Twelve TO-220 transistors of an inverter need cooling, 2 W each. Their tabs all sit at battery plus, so the sink may be live and should carry their 74 A too.

Measure x from the face that the tabs lie on, z from the circuit board's top, and y from the middle of the length, positive toward the fan.

- Transistors: 10 wide, M3 at z 20, two groups of six at 11.5 pitch, centred on y ±38.
- Board: M4 screws from below at x 7, three a group, 23 apart.
- Top, at z 73 and x 7: M4 posts at y ±50; M6 bolt of the battery conductor at y 65.
- Tab face: M6 cable lug at y -38, z 66.75; M3 temperature sensor at y 0, z 47.5.

The fan blows along y, with inlet air up to 40 °C. In vans everything must hold at three times its weight. Make 3,000 a year.

If the sink is also the busbar, the tabs can lie on it bare, without insulating pads. An extruded 6063 profile does both jobs. It is sawn to length, tapped, and tinned for its contacts.

- *Fins.* Thirteen run along the air flow at 5.5 mm pitch, 1.9 mm thick at the root and 1.1 at the tip for most. The profile is 38 mm deep and 73 high. Twelve transistors give it 12 × 2 = 24 W to shed.
- *Spine.* At 6 mm it gives the M3 screws almost two diameters of thread.
- *Bosses.* Top and bottom thicken to 14 mm over a height of 12.5 mm, for the M4 and M6 threads.
- *Current.* Spine and bosses alone, before tapping, have 2 × 14 × 12.5 + 6 × 48 = 638 mm², so 74 A is about 0.12 A/mm².
- *Length.* The outermost transistors end at y ±71.75. A length of 146 mm backs them fully and leaves 8 mm beyond the battery bolt.

CAD program (build123d, mm):

```python
"""Plus heat sink."""

from build123d import *

SINK_W, SINK_SPINE, SINK_BOSS = 38, 6, 14
FIN_T, FIN_PITCH, FINS, FIN_TAPER, FIN_ROOT_R = 1.5, 5.5, 13, 0.8, 1  # a fin is thicker at its root than at its tip by the taper
SINK_H, SINK_BOSS_H = FINS * FIN_PITCH + FIN_T, 2 * FIN_PITCH + FIN_T
BANK, SOLAR_FETS, FET_PITCH, FET_HOLE_Z = 6, 8, 11.5, 20
SENSOR_Z = FET_HOLE_Z + 5 * FIN_PITCH
BRIDGE_Y = 143
SHORT_SINK_L = 70
SINK_GAP = 6
BANK_OFF = (SHORT_SINK_L + SINK_GAP) / 2
LONG_SINK_L = 2 * SHORT_SINK_L + SINK_GAP
SINK_SCREW_PITCH = 23
POST_OFF = 12
LUG_Z = SINK_H - SINK_BOSS_H / 2
PLUS_BOLT_Y = 78
TO_LEFT = Rot(0, -90, 0)
TO_WALL = Rot(180, 0, 0)


def grid(centre, pitch_x, pitch_y, count_x, count_y):
    """The points of a rectangular pattern about its centre."""
    return [(centre[0] + (i - (count_x - 1) / 2) * pitch_x, centre[1] + (j - (count_y - 1) / 2) * pitch_y) for i in range(count_x) for j in range(count_y)]


FET_YS, SOLAR_FET_YS = ([y for _, y in grid((0, 0), 0, FET_PITCH, 1, count)] for count in (BANK, SOLAR_FETS))
SINK_SCREW_YS = (-SINK_SCREW_PITCH, 0, SINK_SCREW_PITCH)
TAP_DEPTH = {4: 9.5, 6: 14}
PLUS_SINK = (LONG_SINK_L, FET_YS, (-BANK_OFF, BANK_OFF), (-BANK_OFF - POST_OFF, BANK_OFF + POST_OFF), [-BANK_OFF], [BRIDGE_Y - PLUS_BOLT_Y], [0])


def sink_outline():
    """The corners (x, z) of the profile, whose fins taper toward their tips."""
    corners, gap = [(0, 0), (SINK_BOSS, 0)], FIN_PITCH - FIN_T
    mouth, foot = gap / 2 + FIN_TAPER / 4, gap / 2 - FIN_TAPER / 4
    for k in range(FINS):
        z = FIN_T + gap / 2 + k * FIN_PITCH
        root = SINK_SPINE if SINK_BOSS_H < z < SINK_H - SINK_BOSS_H else SINK_BOSS
        groove = [(SINK_W, z - mouth), (root, z - foot), (root, z + foot), (SINK_W, z + mouth)]
        corners += groove if k else groove[2:]
    return corners + [(SINK_W, SINK_H), (0, SINK_H)]


def heat_sink(length, fets, banks, posts=(), lugs=(), bolts=(), sensors=()):
    """A length of the one profile, tapped along y for banks of MOSFETs, for posts and bolts on top and for lugs and thermistors on its flat face."""
    with BuildPart() as sink:
        with BuildSketch(Plane.XZ) as profile:
            Polygon(*sink_outline(), align=None)
            fillet([v for v in profile.vertices() if 1 < v.X < SINK_W - 1 and v.Y > 1], FIN_ROOT_R)
        extrude(amount=length / 2, both=True)
        with Locations(*[Pos(0, bank + y, FET_HOLE_Z) * TO_LEFT for bank in banks for y in fets], *[Pos(0, y, SENSOR_Z) * TO_LEFT for y in sensors]):
            Hole(3 / 2, SINK_SPINE + FIN_ROOT_R)
        with Locations(*[Pos(SINK_BOSS / 2, bank + y, 0) * TO_WALL for bank in banks for y in SINK_SCREW_YS]):
            Hole(4 / 2, TAP_DEPTH[4])
        for y in posts:
            with Locations((SINK_BOSS / 2, y, SINK_H)):
                Hole(4 / 2, TAP_DEPTH[4])
        for y in lugs:
            with Locations(Pos(0, y, LUG_Z) * TO_LEFT):
                Hole(6 / 2, TAP_DEPTH[6])
        for y in bolts:
            with Locations((SINK_BOSS / 2, y, SINK_H)):
                Hole(6 / 2, TAP_DEPTH[6])
    return sink.part


result = heat_sink(*PLUS_SINK)
```
